In the rear of a servo motor, a tachometer winding and a position magnet sit close together, and the magnet's field disturbs the tachometer. Put a barrier between them.

Measure from the rear face of the tachometer's cup, rearward positive. The cup is 84 across and 70 inside, with M3 threads at radius 38.5 at 20°, 110°, 200° and 290°. Threaded spacers for a circuit board screw into them and can clamp your part. The winding ends 3.5 ahead of the datum. The position magnet's hub starts at 3 and the magnet at 4, both turning. A collar 26 across turns through the middle. Four thin leads pass at radius 26, at 160°, in a grommet that fits an 8 mm hole. It is dry there. 1,500 a year.

Soft steel draws the field into itself, so a flat disc of DC01 does the job. At 2 mm thick it leaves 1 mm to the turning hub and 2 mm to the magnet.

It takes the cup's outside, 84, and rests on the cup's rim. Four 3.4 holes let the spacers' studs through, so the spacers clamp it and it needs no screws of its own. The hole in the middle is 29, which clears the collar by 1.5 all round and leaves little open to stray field. One 8 mm hole takes the grommet, so the leads don't rub on a steel edge.

Every cut lies in one plane, so a laser makes it from sheet without a tool. Tumbling takes off the burrs and zinc plating keeps rust away.

The part in OpenSCAD (millimetres):

```openscad
// Magnetic shield.

$fn = 96;

BUSH_D = 8;
CUP_D = 84;
SCREEN_T = 2;
SCREEN_BORE = 29;
POST_CIRCLE = 77;
POST_M3_CLEARANCE = 3.4;
POST_ANGLES = [20, 110, 200, 290];
BOARD_D = CUP_D;
PASS_R = 26;
PASS_ANGLE = 160;

hole = POST_M3_CLEARANCE;
way = BUSH_D;
thickness = SCREEN_T;

module polar(radius, angle) {
    rotate(angle) translate([radius, 0]) children();
}

module around(radius, angles) {
    for (angle = angles) polar(radius, angle) children();
}

linear_extrude(height = thickness)
    difference() {
        circle(d = BOARD_D, $fn = 192);
        circle(d = SCREEN_BORE);
        around(POST_CIRCLE / 2, POST_ANGLES) circle(d = hole);
        polar(PASS_R, PASS_ANGLE) circle(d = way);
    }
```
